The sawn end of an aluminium box leg would cut into the soft rubber foot it stands in, so something must lie between them. The leg's opening is about 17 mm wide inside its walls, and the end bears on only some 177 mm² of metal. It can press down with 1,150 N. The socket's floor is level, about 19.3 × 41.8 mm with rounded corners of roughly 4 mm, and the leg can be cut to suit whatever thickness is chosen. Water may get in. The stools use 200,000 of these a year, dropped in by hand before the foot goes on.

A flat plate does this, blanked from 5052-H32 aluminium strip, which doesn't rust in a wet socket. At 19 × 41 mm with 4 mm corners it nearly fills the floor, and brings the pressure on the rubber down from 6.5 to 1,150 / 765 = 1.5 MPa.

The rubber pushes back across the leg's hollow, so the plate bends over a 17 mm span. At 2 mm thick that gives about 80 MPa. At 1 mm it would be four times as much, well over the yield of about 190.

The outline is symmetric, so either face and either end will do when it is dropped in. Tumbling takes off the burr that would otherwise bite into the rubber.

The part in OpenSCAD (millimetres):

```openscad
// Insole.

$fn = 96;

leg_r = 4;
insole_w = 19;  // plate on the socket's floor, which spreads the load of the leg's sawn end
insole_l = 41;
insole_t = 2;

linear_extrude(insole_t, center = true)
    offset(r = leg_r)
        square([insole_w - 2 * leg_r, insole_l - 2 * leg_r], center = true);
```
